Design the roof of a welded culture chamber that runs at 37 °C and 95% humidity, is wiped with ethanol and is gassed with peroxide vapour at 45 °C. Inside, the chamber is 643 mm wide. The door gasket and the back wall both follow corners of 30 mm inside radius, and the roof must match them.

The side walls are flat at their upper edge, 1 mm thick and 500 mm long from front to back, and end 50 mm below the roof's inner face. The back wall meets the roof's rear edge. All these joints must be gas-tight and leave nothing that holds dirt.

On the outside, a foil heater 436 mm long wraps over the roof and round both corners. A stiffening rail, 718 mm long with a 20 mm deep foot, sits across the roof, 35.5 mm behind the front edge, and reaches past it on both sides. A second foil heater, 22 mm wide, wraps the roof in the same way between the front edge and the rail. We build 2,000 chambers a year.

Constant damp and peroxide call for stainless, and 304 in 1 mm matches the side walls for welding. The piece is a plain rectangle cut by laser, with its two corners, which run front to back, rolled to 30 mm inside. A drawn roof would need a large tool for a shape that two bends already give.

Each edge turns down 50 mm to meet the side wall. The bend takes 30 mm of that, so the last 20 mm is flat and the seam is a straight butt between flat edges, where a torch can reach and a polishing wheel can follow. A seam in the corner itself would be hard to grind smooth.

The length is 500 mm, like the walls. There are no holes or beads, so the heater foil lies flat and the rail's foot seats along the whole 583 mm flat between the bends. Polishing and passivating come after welding, which would otherwise leave tinted, rust-prone seams.

The part in FreeCAD (millimetres):

```python
"""Liner roof, drawn upside down: its inner face lies at z = 0 and its side edges turn up to z = 50."""

import FreeCAD as App
import Part
from FreeCAD import Vector

SHEET = 1
CHAMBER_X = 321.5
CHAMBER_H = 700
CHAMBER_Y = 523
CORNER = 30
LINER_Y = 1
BACK_DISH = 22
WALL_H = 600
WALL_L = CHAMBER_Y - BACK_DISH - LINER_Y


def rounded_block(x, bottom, top, r):
    """Block from -x to x, centred along y, with its two bottom edges along y rounded."""
    block = Part.makeBox(2 * x, WALL_L, top - bottom, Vector(-x, -WALL_L / 2, bottom))
    edges = [
        e for e in block.Edges
        if abs(e.CenterOfMass.z - bottom) < 1e-6 and abs(e.CenterOfMass.y) < 1e-6
    ]
    return block.makeFillet(r, edges)


x, rise = CHAMBER_X, (CHAMBER_H - WALL_H) / 2
outside = rounded_block(x + SHEET, -SHEET, rise, CORNER + SHEET)
inside = rounded_block(x, 0, rise, CORNER)

result = outside.cut(inside)
Part.show(result)
```
